Each end of a servo motor's stator stack needs a part that keeps the coils off the steel and guides the wire during winding. One design must serve both ends. Datum: stack end face, z outward.

- Twelve teeth, 4.8 mm wide at 30 degree pitch, the first centred at 0 degrees; slot floors 27.5 mm from the axis.
- Peg holes 2 mm across at radius 28.8 mm (90, 210, 330 degrees).
- Slot paper stands out 3 mm; end turns reach z = 6.4 mm.
- Passes a 61.2 mm bore; rotor band 33.3 mm across.
- 24 pressed terminals, 1 mm, at radius 28.9 mm, every 15 degrees from 7.5.
- A circuit board rests at z = 10.5 mm.
- A 3 mm pin passes at 270 degrees, in to 29.9 mm from the axis.
- 460 V winding, 140 °C, later potted; 10,000 a year.

PPS with 40 per cent glass stays stiff and insulating at 140 °C, and ten thousand a year suit injection moulding. All features point along the axis, so the tool pulls straight.

The outer ring is 60.8 mm across, 0.2 mm a side inside the bore it must pass, and 6.4 mm high like the end turns. Its inner wall follows the slot floors.

Over each tooth a saddle 3.5 mm high, just above the slot paper, turns the wire over rounded edges. At the inner end a 6 mm post keeps the turns off the rotor; it starts at 17.4 mm radius, 0.75 mm clear of the band.

Three pegs locate the ring. The terminal holes are 0.92 mm, so the pins press in for 3 mm. Six standoffs carry the board at 10.5 mm, and a notch in the outer wall lets the guide pin by.

CAD program (CadQuery, mm):

```python
"""End insulator."""

from math import cos, radians, sin, tan
import cadquery as cq

BORE = 62
TEETH = 12
TOOTH_PITCH = 360 / TEETH
TOOTH_W = 4.8
TOOTH_ROOT = 27.5
TOOTH_NECK = 18.7
STACK_NOTCH = (3.2, 1.4)
INSULATOR_D, SADDLE_H, CAP_FROM, CAP_POST_H = 60.8, 3.5, 17.4, 6
PEG_D, PEG_L, PEG_R, STANDOFF_D, STANDOFF_H = 2, 3, 28.8, 2.2, 10.5
END_TURN = 6.4
TERMINAL_SEAT = 0.92
TERMINAL_R = 28.9
TERMINAL_SUNK = 3


def polar(radius, angle):
    return radius * cos(radians(angle)), radius * sin(radians(angle))


def around(radius, count, start=0):
    return [polar(radius, start + k * 360 / count) for k in range(count)]


PEGS = around(PEG_R, 3, 90)
TERMINALS = around(TERMINAL_R, 2 * TEETH, TOOTH_PITCH / 4)


def make_end_insulator():
    """One ring for each end of the stack, pegged into it."""
    lean = END_TURN * tan(radians(1))
    # The outer wall follows the slots' floors
    insulator = cq.Workplane(obj=cq.Solid.makeCone(INSULATOR_D / 2, INSULATOR_D / 2 - lean, END_TURN))
    floors = (
        cq.Workplane("XY")
        .polygon(TEETH, 2 * TOOTH_ROOT, circumscribed=True)
        .workplane(offset=END_TURN)
        .polygon(TEETH, 2 * (TOOTH_ROOT + lean), circumscribed=True)
        .loft(ruled=True)
    )
    insulator = insulator.cut(floors)

    # On each tooth a saddle turns the wire, and a post keeps the end turn from the rotor
    saddle = cq.Sketch().trapezoid(TOOTH_W - 0.1, SADDLE_H, 88).vertices(">Y").fillet(1.2)
    post = (
        cq.Workplane("XY")
        .center((CAP_FROM + TOOTH_NECK) / 2, 0)
        .rect(TOOTH_NECK - CAP_FROM, TOOTH_W)
        .extrude(CAP_POST_H, taper=1)
    )
    tooth = (
        cq.Workplane("YZ", origin=(CAP_FROM + 0.5, 0, SADDLE_H / 2))
        .placeSketch(saddle)
        .extrude(TOOTH_ROOT - CAP_FROM)
        .union(post)
    )
    for k in range(TEETH):
        insulator = insulator.union(tooth.rotate((0, 0, 0), (0, 0, 1), k * TOOTH_PITCH))

    # Pegs, standoffs for the connection ring, holes for the terminals, and a way past the stator pin
    pegs = cq.Workplane("XY").pushPoints(PEGS).circle(PEG_D / 2).extrude(-PEG_L)
    standoffs = (
        cq.Workplane("XY", origin=(0, 0, END_TURN))
        .pushPoints(around(TERMINAL_R, TEETH // 2))
        .circle(STANDOFF_D / 2)
        .extrude(STANDOFF_H - END_TURN, taper=2)
    )
    terminals = (
        cq.Workplane("XY", origin=(0, 0, END_TURN))
        .pushPoints(TERMINALS)
        .circle(TERMINAL_SEAT / 2)
        .extrude(-TERMINAL_SUNK)
    )
    notch = (
        cq.Workplane("XY", origin=(0, -BORE / 2, 0))
        .placeSketch(cq.Sketch().rect(STACK_NOTCH[0] + 0.4, 2 * STACK_NOTCH[1]).vertices().fillet(0.5))
        .extrude(END_TURN, taper=-1)
    )
    return insulator.union(pegs).union(standoffs).cut(terminals).cut(notch)


result = make_end_insulator()
```
